A 3 mm steel ball, pushed by a 2.7 mm spring with about 1 N, gives a puzzle its click, and this part keeps the ball in its pocket when nothing lies opposite. All depths are from the pocket's mouth, which is flush with a sliding face: the pocket is 5.4 mm across down to 5.4 mm, then widens behind a shoulder to 6.3 mm, and its floor is 6.8 mm deep. The ball must be free to stand 0.7 mm out of the mouth in its seat and to sink until it is 0.2 mm out; spring and ball go in first, and this part is pushed in over them from the mouth and has to stay for good. With twelve in each puzzle, 3.6 million are needed a year.

It has to snap in past a shoulder while passing over a ball and spring, which calls for springy fingers, so I mould it in acetal.

The mouth is 2.75 mm wide and stops the ball when it stands 0.8 mm out, just beyond its 0.7 mm working position. Behind the lip the bore is 3.3 mm and flares by 2.5° a side to about 3.8 mm. The fingers can therefore bend in by 0.35 mm and still clear the ball. As the back is open, the lip is no undercut for the core pin.

Five slots, 1.1 mm wide, start 1 mm from the mouth and make five fingers. Their strain in passing the shoulder is about 1.5 × 0.9 × 0.35 / 4.9² = 2%, once. Barbs 6.1 mm across then catch behind it, and 30° cones at their back lead them in. The body is 5.3 mm across, an easy fit in the pocket.

The part in CadQuery (millimetres):

```python
"""Ball sleeve."""

from math import radians, sqrt, tan
import cadquery as cq

GAP = 0.2  # between the sliding faces
DRAFT = 0.5
RUNNING = 0.3  # play of the ball in its bore, on the diameter
BALL_D = 3
SINK = 0.5
SEAT_SLOPE = 30
POCKET_D = 5.4
SLEEVE_D = 5.3
MOUTH_D = 2.75
LIP = 0.1
BORE_TAPER = 2.5
FINGERS, CATCH, BARB, BARB_LAND, SLOT_W, SLOT_FROM = 5, 5.4, 0.35, 0.5, 1.1, 1  # a sleeve's barbed fingers snap behind a shoulder
DETENT = dict(wire=0.25, outer=2.7, active_coils=7, free_length=7, fitted_length=5)  # 0.8 N
BALL_BORE, BARB_D = BALL_D + RUNNING, POCKET_D + 2 * BARB
BALL_PRESSED = BALL_D / 2 - GAP  # depth of a ball's middle while it rides on a face,
BALL_SEATED = BALL_PRESSED - SINK  # in its seat,
BALL_TO_SPRING = sqrt(BALL_D**2 - (DETENT["outer"] - 2 * DETENT["wire"]) ** 2) / 2
POCKET_L = BALL_SEATED + BALL_TO_SPRING + DETENT["fitted_length"]


def sleeve_slots():
    return (
        cq.Workplane("XY", origin=(0, 0, -POCKET_L))
        .polarArray(POCKET_D / 2, 180 / FINGERS, 360, FINGERS)
        .rect(BALL_D, SLOT_W)
        .extrude(POCKET_L - SLOT_FROM, taper=DRAFT)
    )


lip_root = -LIP - (BALL_BORE - MOUTH_D) / 2 / tan(radians(SEAT_SLOPE))
barb_start = -CATCH - BARB_LAND
sleeve_end = RUNNING / 2 - POCKET_L

sleeve = (
    cq.Workplane("XZ")
    .polyline(
        [
            (MOUTH_D / 2, 0),
            (SLEEVE_D / 2 - CATCH * tan(radians(DRAFT)), 0),
            (SLEEVE_D / 2, -CATCH),
            (BARB_D / 2, -CATCH),
            (BARB_D / 2, barb_start),
            (BARB_D / 2 - (barb_start - sleeve_end) * tan(radians(SEAT_SLOPE)), sleeve_end),
            (BALL_BORE / 2 + (lip_root - sleeve_end) * tan(radians(BORE_TAPER)), sleeve_end),
            (BALL_BORE / 2, lip_root),
            (MOUTH_D / 2, -LIP),
        ]
    )
    .close()
    .revolve(360, (0, 0, 0), (0, 1, 0))
    .cut(sleeve_slots())
)

result = sleeve
```
